Two rear castors on a transport vehicle must share their load evenly on an uneven floor. I need the cross beam that joins them, 150 a year.

Take the vehicle's centre line at floor level as the datum. The beam swings 3° each way about a fore-and-aft pin at z 82; its boss has a Ø36 spigot. The pin's seat has a floor at z 55 under the beam, out to y ±22. The castors hang from 84 mm square pads centred at y ±140, with their top faces at z 108. Ø20 stops stand at y ±40 with their tops at z 58. A cable passes over the middle, so stay below z 140 at full swing.

The pin takes up to 2.6 kN, 1.3 kN to each castor. A castor can swivel until its wheel touches the floor 25 mm outboard of its axis.

The load is mostly upright bending, so a plate on edge suits it: 12.7 mm S235, laser-cut and welded to the boss and pads.

It is 75 mm deep at the pivot and tapers outward. The weakest place is the inner edge of a pad, where only 20 mm of depth remains above it. With the wheel trailing outward the moment there is 1.3 kN × 67 mm = 87 N m, or 102 MPa, well under the steel's 235 MPa yield.

Each end stops 6 mm short of its pad's outer edge, leaving a place for the weld. The underside keeps 7.4 mm of steel below the pivot hole and rises at 3° over the stops, so it meets them flat. At full swing it clears the seat's floor by 0.9 mm. At full swing the top reaches about z 135, under the cable.

The part in FreeCAD (millimetres):

```python
"""Castor beam, drawn lying flat: x is the brief's y, y is its z (height above the floor), and z is the plate's thickness."""

import math
import FreeCAD as App
import Part
from FreeCAD import Vector

BASE_T = 7.94
ARM_T = 12.7
BASE_Z = 43
PIVOT_Z = 82
SWING = 3
BOSS_SEAT = 36
BUFFER_H = 15
BEAM_BUFFER_ARM = 40
BELLY_Z = 56.5
CASTOR_H = 100
CASTOR_PLATE = 84
BEAM_Y = 140


def outline(corners, radius):
    points = [Vector(x, y, 0) for x, y in corners]
    arcs = []
    for i, p in enumerate(points):
        back = (points[i - 1] - p).normalize()
        ahead = (points((i + 1) % len(points)) if callable(points) else points[(i + 1) % len(points)]) - p
        ahead.normalize()
        inward = (back + ahead).normalize()
        half_angle = back.getAngle(ahead) / 2
        setback = radius / math.tan(half_angle)
        middle = p + inward * (radius / math.sin(half_angle) - radius)
        arcs.append(Part.Arc(p + back * setback, middle, p + ahead * setback).toShape())
    edges = []
    for i, arc in enumerate(arcs):
        start = arcs[i - 1].Vertexes[-1].Point
        edges += [Part.LineSegment(start, arc.Vertexes[0].Point).toShape(), arc]
    return Part.Face(Part.Wire(edges))


def sole(reach):
    """An arm's underside at this reach from its pivot: it lands flat on a buffer after SWING degrees."""
    swing = math.radians(SWING)
    return reach, PIVOT_Z - (PIVOT_Z - BASE_Z - BUFFER_H) / math.cos(swing) + abs(reach) * math.tan(swing)


BELLY = [sole(-27), (-12, BELLY_Z), (12, BELLY_Z), sole(27)]  # keeps a web under the pivot

pad, tip = CASTOR_H + BASE_T, BEAM_Y + CASTOR_PLATE / 2 - 6
half = [sole(BEAM_BUFFER_ARM + 14), (BEAM_Y - CASTOR_PLATE / 2 - 4, pad), (tip, pad), (tip, pad + 12), (60, pad + 24)]
beam = outline(BELLY + half + [(-y, z) for y, z in half[::-1]], 3).extrude(Vector(0, 0, ARM_T))
beam = beam.cut(Part.makeCylinder((BOSS_SEAT + 0.1) / 2, ARM_T + 2, Vector(0, PIVOT_Z, -1)))

result = beam
Part.show(result)
```
